The upper arm of a powered frame needs a straight link beside the performer's arm. Stations count from the shoulder's axis. On the outer side a shoulder plate is held by M6 screws at 0 and 30 mm and an elbow plate by M6 screws at 197 and 227 mm; on the inner side, 30 mm from those plates, an arm cuff has one M6 screw near 170 mm that should shift to suit the wearer, and two ribs, 7.7 mm wide and 2 mm high, that sit in a groove of the link and keep the cuff from turning. The elbow's axis is at 280 mm, and its bearing housing fills a radius of 24.5 mm round it. A blocked shoulder actuator can bend the link with 57 Nm and, when the elbow is bent square and the hand is held 285 mm in front of it, also twist it with 58 Nm. Leads are tied along it, it should be light, and four a year are made.

The plates need threads on one side, and the cuff needs a choice of threads on the other. A solid 30 × 30 mm bar of 6061-T6 takes both, and fills the 30 mm between plates and cuff exactly. At four a year it is bought as bar, sawn square at both ends, grooved and tapped.

The piece runs from 10 mm above the shoulder's axis to station 248, so it is 258 mm long. That leaves 7.5 mm to the elbow's housing, and at least 10 mm of bar beyond the outermost screw at either end.

M6 threads lie at the plates' four stations, and on the inner side at 155, 170 and 185 mm, so the cuff can shift by 15 mm either way. A groove 8.2 mm wide and 2.2 mm deep runs the whole length for the cuff's ribs. In aluminium a screw should hold over nearly two diameters, so the designers of the plates and the cuff are asked for M6 screws 20 mm long, without slot nuts. Through the 8 mm plates these reach 12 mm into the bar; through the cuff's floor and washer, 6.6 mm together, they reach 11 mm past the groove's floor. The threads are 14 mm deep.

The section modulus with the groove and a threaded hole is about 3,670 mm³, so 57 Nm gives 16 MPa. The twist gives about 12 MPa at the groove. Even if both rise fourfold at the rim of a thread, they add up to 112 MPa, and 6061-T6 has a guaranteed 240 MPa. The link weighs about 0.61 kg.

A profile with an 8 mm slot in each face would let the cuff slide freely and weigh only about 0.28 kg, but the twist is too much for it. The four slots leave a torsion constant of only about 4,200 mm⁴, so 58 Nm gives some 110 MPa at the slots' floors, and 6063-T6, the usual alloy for such sections, with its guaranteed 170 MPa yields in shear at about 98 MPa. That is why the link is solid, at 0.33 kg more.

The part in CadQuery (millimetres):

```python
"""Arm link, a solid bar of 6061-T6 along x from its upper end, which lies 10 mm above the shoulder's axis: x is the station plus 10.
The plates lie on its +z face, the cuff on its -z face."""

import cadquery as cq

CORE = {3: 2.5, 4: 3.3, 5: 4.2, 6: 5, 8: 6.8, 10: 8.5, 24: 21}
LINK = 30
UPPER_ARM = 280
ARM_START = -10
ELBOW_FREE = 32
PLATE_SCREWS, CUFF_SCREWS = (0, 30, 197, 227), (155, 170, 185)  # stations
THREAD = 14  # depth of M6, drilled three pitches deeper; the drill's point is left off
GROOVE = (8.2, 2.2)  # width and depth, for the cuff's ribs

length = UPPER_ARM - ELBOW_FREE - ARM_START

bar = cq.Workplane("XY").box(length, LINK, LINK, centered=(False, True, True))
groove = cq.Workplane("XY", origin=(0, 0, -LINK / 2)).box(length, *GROOVE, centered=(False, True, False))
result = bar.cut(groove)

for stations, mouth, way in ((PLATE_SCREWS, LINK / 2, -1), (CUFF_SCREWS, GROOVE[1] - LINK / 2, 1)):
    points = [(station - ARM_START, 0) for station in stations]
    for depth, d in ((THREAD, 6), (THREAD + 3, CORE[6])):
        holes = cq.Workplane("XY", origin=(0, 0, mouth)).pushPoints(points).circle(d / 2).extrude(way * depth)
        result = result.cut(holes)
```
